One pin for two places in a toy gearbox, 200,000 a year in all. In both, a plastic gear with a 1.05 mm bore turns on the pin and must not slide off, while the pin sits for good in a blind 0.99 mm hole in an ABS housing.

From the hole's floor:
- Place one: the hole's mouth is at 4.8 mm, and the gear takes up 4.9 to 6.9 mm. Another gear's teeth pass 1.67 mm from the pin's axis just beyond.
- Place two: the mouth is at 3.1 mm, and the gear takes up 3.2 to 6.9 mm.

The gears need 0.1 mm of end play on the free side. The worst side load is 5 N in the middle of the gear in place one, when a child drags the toy. The box is greased and stays indoors.

Both places end 6.9 mm above the hole's floor, so one pin serves them: 7.0 mm under the head leaves the 0.1 mm of end play asked. The pin is driven until it meets the floor, so nobody has to gauge it.

The shank is 1.0 mm and gives the gear 0.05 mm of running play. In place one, 5 N acts 1.1 mm above the mouth: 5.5 N mm on a section modulus of 0.098 mm³ is 56 MPa, which is easy for steel.

The head is 2.0 mm across and 0.35 mm thick. It covers the gear's bore and stays 0.67 mm clear of the passing teeth. A head, a shank and 200,000 pieces suit cold heading from C10C wire, with no waste from turning.

A 0.99 mm hole in ABS grips a smooth pin only lightly, as the shank is just 0.01 mm thicker, so the end that is pressed in has a knurl. It is straight, rolled on after heading, and covers the last 2.8 mm to the tip. At 1.03 mm across, its 24 crests bite 0.02 mm into the wall of the hole. A longer one could reach the gear in place two, which starts at 3.2 mm, and a thicker one might not pass through the gears' 1.05 mm bores. A 0.15 mm chamfer at the tip helps it find the hole.

The model, in CadQuery:

```python
"""Gear pin for both places, knurled where it is pressed in. z = 0 is the underside of the head; the tip, at z = -7, meets the hole's floor."""

import math
import cadquery as cq

POINT = 0.15
PIN_D = 1
PIN_HEAD_D = 2
PIN_HEAD = 0.35
IDLER_PIN = 7
KNURL = 2.8  # from the tip; it ends short of the gear in place two
KNURL_D = 1.03  # across the crests, which pass the gears' bores
KNURL_CRESTS = 24

long = IDLER_PIN

r = PIN_D / 2
ridge = KNURL_D / 2 - r  # rolling sinks the grooves as far as it raises the crests
knurl = [(r + ridge * (-1) ** k, math.pi * k / KNURL_CRESTS) for k in range(2 * KNURL_CRESTS)]

# the tip's chamfer
tip = (
    cq.Workplane("XZ")
    .polyline([(0, -long), (r - POINT, -long), (r - POINT + long, 0), (0, 0)])
    .close()
    .revolve(360, (0, 0, 0), (0, 1, 0))
)
shank = cq.Workplane("XY").circle(r).extrude(KNURL - long)
head = cq.Workplane("XY").circle(PIN_HEAD_D / 2).extrude(PIN_HEAD).faces(">Z").edges().fillet(0.2)

pin = (
    cq.Workplane("XY", origin=(0, 0, -long))
    .polyline([(at * math.cos(angle), at * math.sin(angle)) for at, angle in knurl])
    .close()
    .extrude(KNURL)
    .intersect(tip)
    .union(shank.union(head))
)

result = pin
```
